Needed 200 times a year, this forearm pivots at a robot's elbow between two ears 224 mm apart, on two taper bearings of 125 mm outside diameter. Measured from the elbow axis, a push rod with an eye 72 mm wide drives it 590 mm behind, through a pin in two 68 mm bearings, and two 50 mm wrist pins sit 1,350 mm ahead, inside a wrist housing whose walls are 148 mm apart. The drive can put 12.25 kN m on it, which is 21 kN from the rod when square and 71 kN when the two arms are nearly in line, and a cable bundle 19 mm thick must pass from the lower arm through the elbow to the wrist, protected from knocks but open to service. At the ends of its swing the forearm must meet polyurethane buffers 42 mm high on the lower arm: one on the arm's front, with 25.5 degrees between the two arms, and two on its back, with 164 degrees.

A beam with a fork at its tail, bearing lugs in the middle and a second fork at its tip is best cast in one piece. I choose ductile iron in sand, cast on its side.

The body arches over the elbow and is open underneath there, so the cables rise into it between the two bearings. The same opening and the 56 mm gap at the tip hold the ends of the core. Ahead of the elbow it is a closed box with walls mostly 9 to 13 mm thick that tapers toward the wrist, as the bending does. At 650 mm it is about 113 × 154 mm and sees 12.25 × 700 / 1,350 = 6.4 kN m, or some 44 MPa at the top, where the chamfered edges leave less iron than a plain box has.

The lugs end at 107 mm from the middle plane, 5 mm inside each ear. The tail fork has an 80 mm gap, 4 mm clear of the rod on each side. Two hand holes with clip lugs give access to the cables. A block cast under the body, 350 mm ahead of the elbow, meets the buffer on the lower arm's front, and the tail's underside, about 400 mm behind the elbow, meets the two on its back.

The model, in FreeCAD:

```python
"""Forearm."""

import math

import FreeCAD as App
import Part
from FreeCAD import Vector

LOWER_ARM_L, FOREARM_L, CRANK_L = 1250, 1350, 590
DRAFT = 1.5
LEAD_IN = 1  # chamfer at the mouth of each seat
TIGHT, SLIDING = 0.02, 0.02  # a bearing's fixed ring (m6, P7), and the ring that slides to set it (g6, G7)
PITCH = {3: 0.5, 4: 0.7, 5: 0.8, 6: 1, 8: 1.25, 10: 1.5, 12: 1.75, 16: 2, 20: 2.5, 24: 3}
TAP_DRILL = {3: 2.5, 4: 3.3, 5: 4.2, 6: 5, 8: 6.8, 9.73: 8.8, 10: 8.5, 12: 10.2, 16: 14, 20: 17.5, 24: 21}
CARBIDE_TIP = 140  # point angle of the drills
G18 = 9.73  # pipe thread G1/8, ISO 228


def polar(r, angle):
    return r * math.cos(math.radians(angle)), r * math.sin(math.radians(angle))


def pos(x, y=0, z=0, turn=0):
    """A placement at a point, turned about z."""
    return App.Placement(Vector(x, y, z), App.Rotation(Vector(0, 0, 1), turn))


def placed(shape, at):
    return shape.transformed(at.toMatrix())


FLIP = App.Placement(Vector(), App.Rotation(Vector(1, 0, 0), 180))
# turn z to a link's +y and -y
UP = App.Placement(Vector(), App.Rotation(Vector(1, 0, 0), -90))
DOWN = App.Placement(Vector(), App.Rotation(Vector(1, 0, 0), 90))
AHEAD = App.Placement(Vector(), App.Rotation(Vector(0, 1, 0), 90))
SIDES = (App.Placement(), FLIP)


def turned(profile):
    """A solid of revolution about z from (diameter, z) corners."""
    points = [Vector(d / 2, 0, z) for d, z in profile]
    return Part.Face(Part.makePolygon(points + points[:1])).revolve(Vector(), Vector(0, 0, 1), 360)


def circle_of(at, pcd, count, first=0.0):
    return [at * pos(*polar(pcd / 2, first + 360 * k / count)) for k in range(count)]


def drilled(places, d, depth):
    """Cutters for through holes; each place is a hole's mouth, with z pointing out."""
    return [placed(Part.makeCylinder(d / 2, depth + 2, Vector(0, 0, -depth - 1)), at) for at in places]


def tapped(places, d, depth, through=False):
    if through:
        return drilled(places, d, depth)
    core, end = TAP_DRILL[d], -depth - 3 * PITCH[d]
    tip = end - core / 2 / math.tan(math.radians(CARBIDE_TIP / 2))
    cutter = turned([(0, 1), (d, 1), (d, -depth), (core, -depth), (core, end), (0, tip)])
    return [placed(cutter, at) for at in places]


def grease_way(at, depth):
    """The thread for a nipple or breather, and the passage behind it."""
    core = TAP_DRILL[G18]
    return placed(turned([(0, 1), (G18, 1), (G18, -8), (core, -8), (core, -depth - 1), (0, -depth - 1)]), at)


def clamping_holes(places, depth):
    """Small holes by which a casting is screwed to the mill's fixture plate"""
    return drilled(places, 6.6, depth)


def bore(part, seats):
    """Bores the seats into the part, with their lead-ins. A seat is its place, z pointing out, and the (diameter, depth) steps of its bore."""
    for at, steps in seats:
        d = steps[0][0]
        profile, top = [(0, 1), (d + 2 * (LEAD_IN + 1), 1), (d, -LEAD_IN)], 0
        for k, (d, depth) in enumerate(steps):
            if k:
                profile.append((d, -top))
            profile.append((d, -depth))
            top = depth
        part = part.cut(placed(turned([*profile, (0, -top)]), at))
    return part


def sides(corners, z=0.0):
    """The edges of a closed outline through corners (x, y, radius)."""
    points, ends = [Vector(x, y, z) for x, y, _ in corners], []
    for k, (point, (_, _, r)) in enumerate(zip(points, corners)):
        back, on = (points[k - 1] - point).normalize(), (points[(k + 1) % len(points)] - point).normalize()
        half = math.acos(back.dot(on)) / 2
        leg = r / math.tan(half)
        ends.append((point + back * leg, point + (back + on).normalize() * (r / math.sin(half) - r), point + on * leg) if r else (point,))
    edges = []
    for k, arc in enumerate(ends):
        if len(arc) > 1:
            edges.append(Part.Arc(*arc).toShape())
        edges.append(Part.makeLine(arc[-1], ends[(k + 1) % len(ends)][0]))
    return edges


def outline(corners):
    """A closed wire through corners (x, y, radius)."""
    return Part.Wire(sides(corners))


def inset(corners, d):
    """Counter-clockwise corners moved inward by d, with their radii."""
    points, moved = [Vector(x, y, 0) for x, y, _ in corners], []
    for k, (point, (_, _, r)) in enumerate(zip(points, corners)):
        back, on = (points[k - 1] - point).normalize(), (points[(k + 1) % len(points)] - point).normalize()
        half = math.acos(back.dot(on)) / 2
        step = d if on.cross(back).z > 0 else -d
        point = point + (back + on).normalize() * (step / math.sin(half))
        moved.append((point.x, point.y, r - step if r else 0))
    return moved


def prism(corners, z0, z1):
    return Part.Face(outline(corners)).translated(Vector(0, 0, z0)).extrude(Vector(0, 0, z1 - z0))


def enclosed(faces):
    """The solid within a closed set of faces, each of them facing outward."""
    solid = Part.makeSolid(Part.makeShell(faces))
    return Part.makeSolid(Part.makeShell(solid.Faces))


def slab(corners, z0, z1, edge=0.0):
    """The outline at z0, drawn to z1 with draft, and its far edge rounded. Taken from a part, it is a cast pocket."""
    near = sides(corners, z0)
    far = sides(inset(corners, abs(z1 - z0) * math.tan(math.radians(DRAFT))), z1)
    faces = [Part.Face(Part.Wire(near)), Part.Face(Part.Wire(far))]
    for a, b in zip(near, far):
        a0, a1 = a.valueAt(a.FirstParameter), a.valueAt(a.LastParameter)
        b0, b1 = b.valueAt(b.FirstParameter), b.valueAt(b.LastParameter)
        if isinstance(a.Curve, Part.Circle):
            angle = math.degrees(a.LastParameter - a.FirstParameter)
            faces.append(Part.makeLine(a0, b0).revolve(a.Curve.Center, a.Curve.Axis, angle))
        else:
            faces.append(Part.Face(Part.makePolygon([a0, a1, b1, b0, a0])))
    solid = enclosed(faces)
    if edge:
        rounded = solid.makeFillet(edge, [e for e in solid.Edges if abs(e.CenterOfMass.z - z1) < 0.01])
        solid = enclosed(rounded.Faces)
    return solid


def boss(x, y, r, z0, z1):
    """A drafted round boss from z0, of radius r at z1."""
    high, slope = abs(z1 - z0), math.tan(math.radians(DRAFT))
    base, axis = Vector(x, y, z0), Vector(0, 0, z1 - z0)
    return Part.makeCone(r + high * slope, r, high, base, axis).rotated(base, axis, 90)  # the seam faces +y


def stations(rows, count):
    """Rows at even steps along a smooth curve through the given ones."""
    steps = [math.hypot(b[0] - a[0], max(abs(v - u) for u, v in zip(a[1:], b[1:]))) for a, b in zip(rows, rows[1:])]
    rates = [[(v - u) / h for u, v in zip(a, b)] for a, b, h in zip(rows, rows[1:], steps)]
    slopes = [rates[0], *([(p * k + q * h) / (h + k) for p, q in zip(a, b)] for a, b, h, k in zip(rates, rates[1:], steps, steps[1:])), rates[-1]]
    for i in range(count):
        s, k = i * sum(steps) / (count - 1), 0
        while k < len(steps) - 1 and s > steps[k]:
            s, k = s - steps[k], k + 1
        t, h = s / steps[k], steps[k]
        yield [(1 + 2 * t) * (1 - t) ** 2 * a + t * (1 - t) ** 2 * h * p + t * t * (3 - 2 * t) * b + t * t * (t - 1) * h * q
               for a, b, p, q in zip(rows[k], rows[k + 1], slopes[k], slopes[k + 1])]


def beam(rows, section, count):
    """A smooth solid along x; section turns the rest of a row into (y, z, radius) corners."""
    across = App.Rotation(Vector(1, 1, 1), 120)  # x to y, y to z
    wires = [placed(outline(section(*sizes)), App.Placement(Vector(x, 0, 0), across)) for x, *sizes in stations(rows, count)]
    return Part.makeLoft(wires, True, False, False, 8)


def box_section(y0, y1, half, r):
    return [(y0, -half, r), (y1, -half, r), (y1, half, r), (y0, half, r)]


def mirrored(corners):
    """Corners on one side of the first axis, and back along the other."""
    return [*corners, *[(a, -b, r) for a, b, r in reversed(corners) if b]]


def oblong(w, h, r, x=0.0, y=0.0):
    return [(x + a * w / 2, y + b * h / 2, r) for a, b in ((-1, -1), (1, -1), (1, 1), (-1, 1))]


def slot(length, width):
    """The corners of an oblong hole along x."""
    return oblong(length, width, width / 2 - 2)


B32008 = (40, 68, 19, 14.5, 6.6, 20)
B30214 = (70, 125, 26.25, 21, 12.9, 18)
FORK_GAP = 40
FORK_HALF = 78
FORK_R = 58
SEAL_SHOULDER = 2
ROD_CAP_SCREWS = (92, 8, 22.5)
LUG_IN = 55
LUG_OUT = 107
END_CAP = (110, 10)  # closes the inner side of an arm bearing
LUG_R, LUG_STEPS = 88, ((B30214[1] - TIGHT, 41), (END_CAP[0], LUG_OUT - LUG_IN))
TIP_IN = 28
TIP_OUT = 70
BUFFER_H, FOLD_STOP = 42, 25.5
COVER_LAP = 18
CLIP_LUG_Z = 12
CLIP_LUG_T = 12
CLIP_REACH = 21
BUFFER_AT = pos(952, -166, 0, 13) * DOWN


def cover_outline(hole, more=0):
    return slot(*[size + 2 * (COVER_LAP + more) for size in hole])


def cover_screws(hole):
    """Three round each end of a hand hole."""
    return [pos(0, 0, 0, turn) * pos((hole[0] - hole[1]) / 2) * pos(*polar(hole[1] / 2 + 10, angle)) for turn in (0, 180) for angle in (-85, 0, 85)]


def clip_seat(cover):
    return cover * pos(0, -CLIP_REACH / 2, cover.Base.z - CLIP_LUG_Z)


def clip_lug(cover):
    return placed(prism(oblong(36, 130, 12, 0, -51), -CLIP_LUG_T, 0), clip_seat(cover))


def cover_holes(covers, hole):
    return [*tapped([cover * at for cover in covers for at in cover_screws(hole)], 5, 10), *tapped([clip_seat(cover) for cover in covers], 6, CLIP_LUG_T, True)]


TIP_R = 60
FOREARM_ROWS = [(-590, -45, 54, 72, 12), (-530, -8, 104, 72, 12), (-460, 46, 150, 72, 14), (-365, 93, 197, 74, 16), (-270, 114, 232, 78, 19), (-190, 98, 253, 83, 22), (-132, 46, 265, 86, 24),
                (-80, -28, 274, 89, 25), (0, -70, 286, 91, 27), (80, -32, 293, 91, 28), (130, 32, 295, 90, 28), (185, 82, 295, 88, 28), (265, 118, 291, 86, 27), (372, 136, 280, 83, 25),
                (500, 135, 262, 80, 23), (650, 122, 235, 77, 21), (820, 96, 201, 74, 19), (1005, 54, 156, 70, 18), (1200, -4, 106, 67, 17), (1350, -50, 56, 65, 16)]
FOREARM_ROOM = [(-440, 76, 149, 58, 22), (-350, 116, 191, 63, 22), (-240, 134, 228, 69, 24), (-100, 134, 259, 77, 28), (50, 132, 279, 80, 30), (200, 136, 283, 77, 30), (372, 149, 269, 72, 28),
                (500, 148, 251, 69, 26), (650, 134, 224, 66, 24), (820, 108, 190, 63, 22), (1005, 66, 145, 59, 20), (1150, 23, 108, 57, 20), (1280, -16, 68, 55, 20)]
FOREARM_COVERS, FOREARM_HAND_HOLE = [pos(400, 196, -90, -3) * FLIP, pos(1030, 97, -77, -15) * FLIP], (130, 50)
FOREARM_PANEL, PANEL_SUNK = [(-20, 236, 12), (-20, 112, 12), (92, 98, 60), (132, 62, 8), (215, 128, 200), (400, 162, 700), (700, 142, 3), (700, 150, 3), (353, 232, 1200), (177, 254, 600)], 2
TIP_LAND = [(969, 88, 3), (969, 78, 3), (1200, 12, 600), (1330, -26, 3), (1330, 38, 3), (1270, 54, 200)]
STRIKER_AT = pos(LOWER_ARM_L, 0, 0, FOLD_STOP - 180).inverse() * BUFFER_AT * pos(0, 0, BUFFER_H) * UP  # meets the buffer on the lower arm's front
STRIKER = [(-80, -106, 0), (70, -70, 0), (32, 0, 12), (-32, 0, 12)]
LUG_NIPPLES = [pos(0, -LUG_R - 0.6, z) * DOWN for z in (90.5, -90.5)]
TIP_SET_SCREWS = [pos(FOREARM_L, 0, side * (TIP_IN + TIP_OUT) / 2, -40) * AHEAD for side in (1, -1)]
LUGS = [side * pos(0, 0, LUG_OUT) for side in SIDES]


def fork_seats(x):
    return [(pos(x) * side * pos(0, 0, FORK_HALF), ((B32008[1] + SLIDING, FORK_HALF - FORK_GAP - SEAL_SHOULDER), (64, FORK_HALF - FORK_GAP))) for side in SIDES]


def fork_holes(x):
    return tapped([at for seat, _ in fork_seats(x) for at in circle_of(seat, *ROD_CAP_SCREWS)], 6, 12)


FOREARM_SEATS = [
    *[(at, LUG_STEPS) for at in LUGS],
    *fork_seats(-CRANK_L),
    *[(pos(FOREARM_L) * side * pos(0, 0, TIP_OUT), ((50, TIP_OUT - TIP_IN),)) for side in SIDES],
]
FOREARM_JIG_HOLES = [
    *cover_holes(FOREARM_COVERS, FOREARM_HAND_HOLE),
    *[grease_way(at, 28) for at in LUG_NIPPLES],
    *tapped([at * pos(0, 0, TIP_R + 1) for at in TIP_SET_SCREWS], 12, 38, True),
]
FOREARM_CLAMPS = [*clamping_holes([pos(FOREARM_L - 60, 42) * side * pos(0, 0, 67) for side in SIDES], 40), *clamping_holes([pos(x, y, 36) for x, y in ((-34, 293), (14, 299))], 72)]


def chamfered_section(y0, y1, half, chamfer):
    lean = half * 0.06
    return mirrored([(y0 - lean / 2, 0, 150), (y0 + lean / 2, half, 10), (y1 - chamfer * 1.2, half, 9), (y1 - lean / 2, half - chamfer, 9), (y1 + lean / 4, 0, 150)])


def forearm_skin():
    arm = beam(FOREARM_ROWS, chamfered_section, 40)
    sunk, raised = [beam([(x, -100, 320, half + more, 0) for x, _, _, half, _ in FOREARM_ROWS], box_section, 40) for more in (-PANEL_SUNK, PANEL_SUNK)]
    arm = arm.fuse(slab(TIP_LAND, 60, 80).common(raised))
    arm = arm.cut([slab(FOREARM_PANEL, side * 95, side * 70).cut(sunk) for side in (1, -1)])
    for side in (1, -1):
        for piece in (
            boss(-CRANK_L, 0, FORK_R, 0, side * FORK_HALF),
            boss(0, 0, LUG_R, 0, side * LUG_OUT),
            boss(FOREARM_L, 0, TIP_R, 0, side * TIP_OUT),
            slab([(-70, 270, 0), (50, 285, 0), (27, 312, 14), (-48, 304, 14)], 0, side * 36, 5),  # pads for the user's equipment
            placed(slab(oblong(36, 20, 5), 0, side * 30, 3), pos(628, 236, 0, -11)),
            placed(slab(STRIKER, 0, side * 34, 5), STRIKER_AT),
        ):
            arm = arm.fuse(piece)
    for at in FOREARM_COVERS:
        arm = arm.fuse(placed(slab(cover_outline(FOREARM_HAND_HOLE, 1), -30, 0), at))
    return arm.removeSplitter()


def forearm_hollow():
    """The room inside, with the open belly at the elbow and the gap at the tip, which the harness passes."""
    hollow = placed(prism(mirrored([(215, 68, 25), (-215, 64, 25)]), -190, 140), DOWN)
    hollow = hollow.cut([placed(Part.makeCylinder(80, 80 - LUG_IN, Vector(0, 0, LUG_IN)), side) for side in SIDES])
    hollow = hollow.fuse(beam(FOREARM_ROOM, box_section, 22))
    hollow = hollow.fuse(placed(prism(mirrored([(1450, TIP_IN, 0), (1270, TIP_IN, 16)]), -110, 100), DOWN))
    for at in FOREARM_COVERS:
        hollow = hollow.fuse(placed(slab(slot(*FOREARM_HAND_HOLE), -40, 20), at))
    hollow = hollow.removeSplitter()
    return hollow.cut([clip_lug(at) for at in FOREARM_COVERS])


def tail_gap():
    return placed(prism(mirrored([(-CRANK_L + 105, FORK_GAP, 20), (-CRANK_L - 100, FORK_GAP, 0)]), -160, 100), DOWN)


arm = forearm_skin().cut([forearm_hollow(), tail_gap()])
arm = bore(arm, FOREARM_SEATS)
arm = arm.cut([*fork_holes(-CRANK_L), *FOREARM_JIG_HOLES, *FOREARM_CLAMPS])

result = arm
Part.show(result)
```
